- Holds up to twelve cables side by side on a flat steel shelf that shakes.
- 240 a year; no money for a mould.
- Two M4 threaded standoffs, 84.5 mm apart, rise 9.7 mm from the shelf and are about 7 mm across. Measure from the first one.
- Cables cross at right angles to that line, in three equal groups 24 mm apart. In the first group: 6.5 mm diameter at 10 mm, 8.5 mm at 19 mm, 2.5 mm at 25.5 and 28.5 mm.
- Every cable must be gripped, thin ones too, without harming its sheath.
- Fitted from above with M4 × 10 button-head screws, after the cables are laid.
- Indoors, occasional water.

Thick and thin cables lie under one clamp, so a flat bar would grip only the thick ones. I give the underside a stepped ceiling, 0.4 mm lower than each cable is thick, so each gets its own light squeeze. Each step is 2 mm wider than its cable, and neighbouring steps run into each other.

Printing in PA12 makes those steps at no extra cost and needs no mould. The nylon is tough and doesn't mind water.

The saddle is 96.5 mm long, 12 mm wide and 13 mm high, which leaves 4.9 mm over the thickest cable. At each end a pocket, 7.5 mm across and 10 mm deep, drops over the standoff. The screw clamps the 3 mm left above it, and the standoffs also place the saddle.

The model, in CadQuery:

```python
"""Cable saddle. z = 0 is the shelf; the first standoff stands at y = -357.5, and the cables and the second one follow toward -y."""

import cadquery as cq

CLEAR = {3: 3.4, 4: 4.5, 5: 5.5, 6: 6.6, 8: 9, 16: 17.5}
CABLES = {"encoder": (6.5, 3.5, 19.5), "power": (8.5, 12.5, 13), "low": (2.5, 19, 7.5), "high": (2.5, 22, 12)}  # diameter, place in the group; the saddle doesn't use the third figure
LANE_FIRST = 364
LANE_PITCH = 24
CABLE_GRIP = 0.4  # the saddle presses each cable by this
SADDLE_BOLTS, SADDLE_W, SADDLE_H, SADDLE_EAR = (357.5, 442), 12, 13, 6
NUT_POCKET = (7.5, 10)
LANES = [(d, LANE_FIRST + group * LANE_PITCH + place) for group in range(3) for d, place, _ in CABLES.values()]


def over_nut(points):
    """A screw hole at each location on the shelf, with room for the standoff."""
    shelf = cq.Workplane("XY").pushPoints(points)
    screws = shelf.circle(CLEAR[4] / 2).extrude(SADDLE_H)
    pockets = shelf.circle(NUT_POCKET[0] / 2).extrude(NUT_POCKET[1])
    return screws.union(pockets)


bolts = SADDLE_BOLTS

bridge = (
    cq.Workplane("XY")
    .center(0, -sum(bolts) / 2)
    .rect(SADDLE_W, bolts[1] - bolts[0] + 2 * SADDLE_EAR)
    .extrude(SADDLE_H)
)
for d, lane in LANES:
    bridge = bridge.cut(
        cq.Workplane("XY").center(0, -lane).rect(SADDLE_W, d + 2).extrude(d - CABLE_GRIP)
    )
bridge = bridge.cut(over_nut([(0, -m) for m in bolts]))

result = bridge
```
